- Turns a gearmotor's rotation into the stroke of an underwater gripper; it runs in air inside a sealed body.
- Datum: the rear face of its bearing; plus is toward the jaws.
- Bearing: 10 x 26 x 12 mm, double-row angular contact, held by a KM0 locknut (M10 x 0.75, 4 mm thick), which is set with threadlocker and needs no keyway. It takes thrust both ways.
- Motor: 500 rpm, 0.5 N·m. Its 4 mm shaft with a flat ends at -4.9. Screw heads on the motor's mount reach -14.4. A hole for a hexagon key points at the axis at -11.5.
- Bronze nut: its thread is 8 mm long, from 18 to 26 when drawn in, and moves 13.5 mm forward within 2 s.
- Peak force 690 N. The load must not drive the motor back.
- 300 a year.

An M6 x 1 thread moves 8.3 mm/s at 500 rpm, so the stroke takes 1.6 s. Its lead angle is 3.4°, below the friction angle of steel on bronze, so the load cannot turn it.

The thread ends at 39.5 mm, exactly where the nut's thread ends at full stroke, so more than 7 of its 8 mm are engaged at both ends of the travel. The weakest section is the 4.6 mm relief groove behind the thread: 690 / 16.6 = 42 MPa of pull and 26 MPa of torsion, which 316 stainless bears.

A 13 mm collar is the bearing's shoulder. The locknut draws the inner ring against it, so thrust in either direction goes into the bearing and not the gearhead. The same collar holds the motor's shaft in a 4 mm socket, with an M3 set screw on the flat, under the key hole. It ends at -14, clear of the screw heads. Both threads and the seat are turned in one chucking, so that they run true.

The part in build123d (millimetres):

```python
"""Lead screw. M6 x 1 at 500 rpm runs the stroke in 1.6 s; a locknut draws the bearing against its shoulder, and a set screw bears on the flat of the motor's shaft.
z runs toward the jaws; the brief's datum, the bearing's rear face, lies at z = -120."""

from build123d import *

BEARING_V, BEARING = -120, (10, 26, 12)  # double-row angular contact, 3000
LOCKNUT = (18, 4)
SCREW_V = (-134, -80.5)
SET_SCREW_V = -131.5
Y = Vector(0, 1, 0)
Z = Vector(0, 0, 1)


def half_section(points, grooves=()):
    """The section of a round piece: (r, z) corners, a list for a curve; grooves are (r0, r1, middle z, width)."""
    with BuildSketch(Plane.XZ) as s:
        with BuildLine():
            at = points[0]
            for p in [*points[1:], points[0]]:
                if isinstance(p, list):
                    ThreePointArc(at, *p)
                elif p != at:
                    Line(at, p)
                at = p[-1] if isinstance(p, list) else p
        make_face()
        for r0, r1, z, width in grooves:
            with Locations(((r0 + r1) / 2, z)):
                Rectangle(abs(r1 - r0), width, mode=Mode.SUBTRACT)
    return s.sketch


def shaft(profile, grooves=()):
    return half_section([(0, profile[0][1]), *profile, (0, profile[-1][1])], grooves)


def drilled(at, along, d, depth, thread=0, thread_depth=0):
    """What a drill takes out, with its point, and the thread in its mouth."""
    mouth = [(thread / 2, 0), (thread / 2, thread_depth), (d / 2, thread_depth)] if thread else [(d / 2, 0)]
    with BuildPart(mode=Mode.PRIVATE) as p:
        revolve(half_section([(0, 0), *mouth, (d / 2, depth), (0, depth + 0.3 * d)]), Axis.Z)
    return Plane(at, z_dir=along).location * p.part


BEARING_FRONT = BEARING_V + BEARING[2]
SCREW_NECK = BEARING_FRONT + LOCKNUT[1] + 0.5
LEAD_SCREW = [(6, SCREW_V[0]), (6.5, SCREW_V[0] + 0.5), (6.5, BEARING_V), (BEARING[0] / 2, BEARING_V), (BEARING[0] / 2, SCREW_NECK - 0.5), (BEARING[0] / 2 - 0.5, SCREW_NECK), (3, SCREW_NECK), (3, SCREW_V[1] - 0.7), (2.3, SCREW_V[1])]
LEAD_SCREW_GROOVES = [(4.4, 6, BEARING_FRONT, 1.6), (2.3, 3.5, SCREW_NECK + 1, 2)]

with BuildPart() as p:
    revolve(shaft(LEAD_SCREW, LEAD_SCREW_GROOVES), Axis.Z)
    add([drilled((0, 0, SCREW_V[0]), Z, 4, 10), drilled((0, 6.5, SET_SCREW_V), -Y, 3, 6)], mode=Mode.SUBTRACT)

result = p.part
```
